- Closes one side of the foot of a waterjet's vertical ram against spray. There is one on each side.
- Datum: the vertical swivel axis (0), and the ram's foot (height 0).
- The ram is a plate from 130 to 150 mm, 160 mm wide. A head plate of the same width joins it from the swivel side, heights 5 to 30 mm. Both can be tapped in their side edges.
- Behind the ram a trough, also 160 mm wide, catches water: floor from 145 to 280 mm, underside at -3 mm, back wall up to 60 mm. It is to be welded to both sides.
- A splash guard lies under the head plate with its top at 5 mm, sloping down at 12 degrees beyond a radius of 100 mm from the swivel axis.
- The ram's own cover starts at height 62 mm, with its front at 126 mm. At full stroke the carriage comes down to 64 mm.
- Load: spray and handling only.
- Quantity: 60 a year.

This is a flat plate whose outline follows its neighbours. Its top is at 60 mm, 2 mm under the ram cover and 4 mm under the carriage at full stroke. The front edge is at 126 mm, in line with the cover.

A tail reaches forward to 70 mm along the head plate. It allows a second screw, so the plate is held at two points 56 mm apart and cannot swing about one. Under the tail the edge is at 6 mm, at least 2 mm above the splash guard, which already slopes away there. Between 135 and 145 mm it slopes down to -3 mm, where it meets the underside of the trough for welding.

The plate is 3 mm 5052, which welds well and resists the wet. It has no bend, so the same piece serves both sides. It is laser-cut with two 5.5 mm holes, tumbled to take off sharp edges, and powder-coated once welded to the trough.

The part in build123d (millimetres):

```python
"""Z apron. Heights are the machine's: the ram's foot is at z = 1175. x = 0 is the swivel axis."""

from build123d import *

FORE = (0, -1, 0)
CUT = Mode.SUBTRACT
PITCH = {3: 0.5, 4: 0.7, 5: 0.8, 6: 1.0, 8: 1.25, 10: 1.5, 12: 1.75, 14: 2.0, 16: 2.0, 20: 2.5}
CLEARANCE = {3: 3.4, 4: 4.5, 5: 5.5, 6: 6.6, 8: 9, 10: 11, 12: 13.5}
COUNTERBORE = {3: 6, 4: 8, 5: 10, 6: 11, 8: 14}
COUNTERSINK = 2.24  # ISO 10642: head over thread
CLINCH_HOLE = 5.4  # self-clinching nut M4
SKIN = 2


def facing(way, points):
    """A place at each point, with its z along way."""
    return [Location(Plane(origin=point, z_dir=way)) for point in points]


def rounds(places, d, z0, z1, mode=Mode.ADD):
    """A cylinder from z0 to z1 along each place's z."""
    with Locations(*[place * Pos(0, 0, (z0 + z1) / 2) for place in places]):
        Cylinder(d / 2, abs(z1 - z0), mode=mode)


def outline(plane, corners):
    """A sketch through corners (u, v) or (u, v, radius)."""
    with BuildSketch() as sketch:
        Polygon(*[c[:2] for c in corners], align=None)
        for u, v, radius in (c for c in corners if len(c) == 3):
            fillet(sketch.vertices().sort_by_distance((u, v, 0))[0], radius)
    face = sketch.sketch.face()
    return plane * (face if face.normal_at().Z > 0 else -face)


def plane_y(y):
    return Plane.XZ.offset(-y)


class Bolts:
    """Like screws: each place is where a head bears, and grip is the thickness that it clamps."""

    def __init__(self, d, length, grip, places, kind="ISO4762"):
        self.d, self.length, self.grip, self.places, self.kind = d, length, grip, places, kind

    def at(self, *frames):
        return Bolts(self.d, self.length, self.grip, [f * p for f in frames for p in self.places], self.kind)

    def within(self, frame):
        return self.at(frame.inverse())

    def clear(self, sunk=0):
        rounds(self.places, CLEARANCE[self.d], -self.grip - 0.5, 0.5, CUT)
        if self.kind == "ISO10642":
            head = COUNTERSINK * self.d / 2
            with Locations(*self.places):
                Cone(0, head, head, align=(Align.CENTER, Align.CENTER, Align.MAX), mode=CUT)
        if sunk:
            rounds(self.places, COUNTERBORE[self.d], 0, sunk, CUT)

    def tap(self, through=0):
        """A blind thread with its core hole under it, or a thread through a wall so thick."""
        pitch = PITCH[self.d]
        end = self.grip + through + 0.5 if through else self.length + 2 * pitch
        rounds(self.places, self.d, -end, 0.5 - self.grip, CUT)
        if not through:
            rounds(self.places, self.d - pitch, -end - 2.5 * pitch, -end, CUT)

    def core(self, depth):
        """A clearance hole in a layer under the grip."""
        rounds(self.places, CLEARANCE[self.d], -self.grip - depth, -self.grip, CUT)

    def clinch(self):
        rounds(self.places, CLINCH_HOLE, -self.grip - SKIN - 0.5, 0.5 - self.grip, CUT)

    def clinch_nuts(self):
        return [place * Pos(0, 0, -self.grip - SKIN) * Rot(180, 0, 0) for place in self.places]

    def bought_tap(self):
        rounds(self.places, self.d, -self.length - 2, -self.grip, CUT)

    def threads(self, through=0):
        end = self.grip + through if through else self.length + 2
        return [thread(self.d, (p * Pos(0, 0, -self.grip)).position, (p * Pos(0, 0, -end)).position) for p in self.places]


def buttons(d, length, grip, places):
    return Bolts(d, length, grip, places, "ISO7380")


def thread(d, start, end, male=False, pitch=None):
    return {"male": male, "d": d, "pitch": pitch or PITCH[d], "from": [round(v, 3) for v in start], "to": [round(v, 3) for v in end]}


RAM_X, RAM_HALF, RAM_Z = (130, 150), 80, (1175, 1795)
RAM_EDGE_X = sum(RAM_X) / 2
APRON_T = 3
APRON_X = 280
APRON_Z = (1181, 1235)
APRON_TAIL = 70
APRON_FLOOR_X = 145
APRON_BOLTS = buttons(5, 12, APRON_T, facing(FORE, [(RAM_EDGE_X, -RAM_HALF - APRON_T, 1218)]))
APRON_TAIL_BOLTS = buttons(5, 12, APRON_T, facing(FORE, [(90, -RAM_HALF - APRON_T, 1192)]))
HEAD_PLATE_Z = (1180, 1205)

(low, top), step, tail = APRON_Z, RAM_X[0] - 4, HEAD_PLATE_Z[1]
with BuildPart() as part:
    floor = [(APRON_FLOOR_X - 10, low), (APRON_FLOOR_X, RAM_Z[0] - APRON_T), (APRON_X, RAM_Z[0] - APRON_T, 2 * APRON_T)]
    extrude(outline(plane_y(-RAM_HALF), [(APRON_TAIL, low), *floor, (APRON_X, top), (step, top), (step, tail, 3), (APRON_TAIL, tail)]), APRON_T)
    APRON_BOLTS.clear()
    APRON_TAIL_BOLTS.clear()

result = part.part
```
